- Keeps rain and snow out of the standing seam along a roof's ridge.
- Datum: the line where the upper faces of the two 25° slopes would meet, 3.09 m above the ground. Nothing may stand higher than 3.5 m.
- The seam is 2.5 mm thick and rises 29 mm above this line. Screws cross it 16 mm up; their tips reach 12 mm to one side.
- The ridge is 3630 mm long, and the shop's brake folds 3 m at most. Two equal lengths therefore meet in the middle, where they are welded together.
- A flat plate, welded on, closes the outer end of each length.
- No holes may be made in the slopes near the ridge.
- Gusts of 40 m/s lift with about 1.0 kPa; -34 to 45 °C.
- 120 lengths a year.

With no holes allowed in the slopes, the cover has to be held by sealant. So each side ends in a lip that lies on the roof at the same 25°.

A lip is 14 mm wide measured level, with nearly as much flat face. Wind lifts one length with 1.0 kPa × 0.112 × 1.815 m = 0.20 kN. Over two flat strips of 13.7 × 1815 mm that is 0.004 MPa, very little for a sealant.

Between the lips the sheet rises at about 62° to a folded ridge. Its underside passes 24 mm above the seam, and at the screws' height it is 23 mm from the middle, so their tips stay at least 9 mm clear.

It is 1.27 mm 5052 aluminium, a laser-cut strip with three bends: lips first, then the ridge. Each length is 1815 mm, well within the brake.

CAD program (FreeCAD, mm):

```python
"""Ridge cap. A steep cover over the standing seam, bedded in sealant on its two lips. Two lengths meet in the middle of the roof.

x runs along the ridge, from the outer end at -190 to the middle at 1625, and z is up. The brief's datum lies at y = 0, z = 509.7."""

import FreeCAD as App
import Part
from FreeCAD import Vector
from math import hypot, radians, sin, tan

LENGTH = 3250
WIDTH = 1480
SKIN = 1.27
SKIN_R = 4
OVERHANG = 190
PITCH = 25
EAVE = 164
CAP_TOP = 568
CAP_HALF = 42
CAP_LIP = 14


def outline(points, x):
    """A face across the X axis through corners (y, z) or (y, z, radius)."""
    corners = [Vector(x, p[0], p[1]) for p in points]
    bends = []
    for i, corner in enumerate(corners):
        radius = points[i][2] if len(points[i]) == 3 else 0
        if not radius:
            bends.append([corner])
            continue
        u = (corners[i - 1] - corner).normalize()
        v = (corners[(i + 1) % len(corners)] - corner).normalize()
        half = u.getAngle(v) / 2
        setback = radius / tan(half)
        middle = (u + v).normalize() * (radius / sin(half) - radius)
        bends.append([corner + u * setback, corner + middle, corner + v * setback])
    edges = []
    for bend, following in zip(bends, bends[1:] + bends[:1]):
        if len(bend) == 3:
            edges.append(Part.Arc(*bend).toShape())
        edges.append(Part.LineSegment(bend[-1], following[0]).toShape())
    return Part.Face(Part.Wire(edges))


def prism(points, x0, x1):
    return outline(points, x0).extrude(Vector(x1 - x0, 0, 0))


def left_of(a, b):
    run = hypot(b[0] - a[0], b[1] - a[1])
    return (a[1] - b[1]) / run, (b[0] - a[0]) / run


def moved_corner(point, n, by_n, m, by_m):
    """Where two edges meet after each has moved along its normal."""
    turn = n[0] * m[1] - n[1] * m[0]
    return point[0] + (by_n * m[1] - by_m * n[1]) / turn, point[1] + (by_m * n[0] - by_n * m[0]) / turn


def bent(points, t, r):
    """The section of a sheet that lies left of the line through points, bent to inside radius r."""
    normals = [left_of(a, b) for a, b in zip(points, points[1:])]
    near, far = [points[0]], [(points[0][0] + t * normals[0][0], points[0][1] + t * normals[0][1])]
    for point, n, m in zip(points[1:], normals, normals[1:]):
        leftward = n[0] * m[1] > n[1] * m[0]
        near.append((*point, r + t * leftward))
        far.append((*moved_corner(point, n, t, m, t), r + t * (not leftward)))
    return near + [points[-1], (points[-1][0] + t * normals[-1][0], points[-1][1] + t * normals[-1][1])] + far[::-1]


def roof_z(y):
    return EAVE + (min(y, WIDTH - y) + SKIN) * tan(radians(PITCH))


line = [(y, roof_z(WIDTH / 2 + y)) if y else (0, CAP_TOP) for y in (-CAP_HALF - CAP_LIP, -CAP_HALF, 0, CAP_HALF, CAP_HALF + CAP_LIP)]

result = prism(bent(line, SKIN, SKIN_R), -OVERHANG, LENGTH / 2)
Part.show(result)
```
